Please design the sleeve that clamps a guitar tuner to the head from the front and steadies its string post. All depths are from the head's face.

The head is 14 mm thick with a 10 mm hole. From behind, the tuner's housing puts a collar into that hole. The collar ends 6 mm below the face and is threaded M8 x 0.75 inside, from there down to 12.8 mm. On the face lies a plated washer, 14 x 8.2 x 1 mm.

The post is 5.92 mm thick and turns inside. Its string pulls 77 N sideways, 7 mm above the face, and the post narrows from 4 mm above the face, so support should end just below that. It is tightened with an ordinary spanner, is in plain view and gets touched. Make 30,000 a year.

A thread, a bearing and a spanner head on one axis suit a single turned piece. It is made from 10 mm hexagon brass, so the flats come with the bar; brass cuts cleanly and runs well against a steel post. Nickel plating guards it from sweat.

The head is 2.5 mm high and, on its washer, ends 3.5 mm above the face, just below the post's waist. The 8 mm shank is 12.5 mm long and reaches 11.5 mm down. That gives 5.5 mm of engaged thread and leaves 1.3 mm before the collar's thread ends, so the bush always tightens on the washer. Only its last 9 mm are threaded.

The bore is 6.1 mm, 0.18 mm over the post. Between an M8 thread and a 6 mm post little metal is left: (7.08 - 6.1) / 2 = 0.49 mm. The thread is therefore cut before the bore is drilled, and the bush should be tightened only firmly.

CAD program (CadQuery, mm):

```python
"""Tuner bush. z = 0 is the hexagon's underside, on the washer and so 1 mm above the head's face; z points out of the face."""

import math

import cadquery as cq

BUSH_BORE = 6.1
BUSH_D = 8
BUSH_L = 12.5
BUSH_FLATS = 10
BUSH_H = 2.5
BUSH_PROFILE = [(BUSH_BORE / 2, -BUSH_L), (BUSH_D / 2 - 0.5, -BUSH_L), (BUSH_D / 2, 0.5 - BUSH_L), (BUSH_D / 2, 0), (0.6 * BUSH_FLATS, 0), (0.6 * BUSH_FLATS, BUSH_H - 0.7),
                (BUSH_FLATS / 2 - 0.3, BUSH_H), (BUSH_BORE / 2, BUSH_H)]


def turned(profile):
    return cq.Workplane("XZ").polyline(profile).close().revolve(360, (0, 0, 0), (0, 1, 0))


hexagon = (
    cq.Workplane("XY")
    .polygon(6, BUSH_FLATS / math.cos(math.pi / 6))  # for a 10 mm spanner
    .extrude(BUSH_L, both=True)
)
bush = turned(BUSH_PROFILE).intersect(hexagon)

result = bush
```
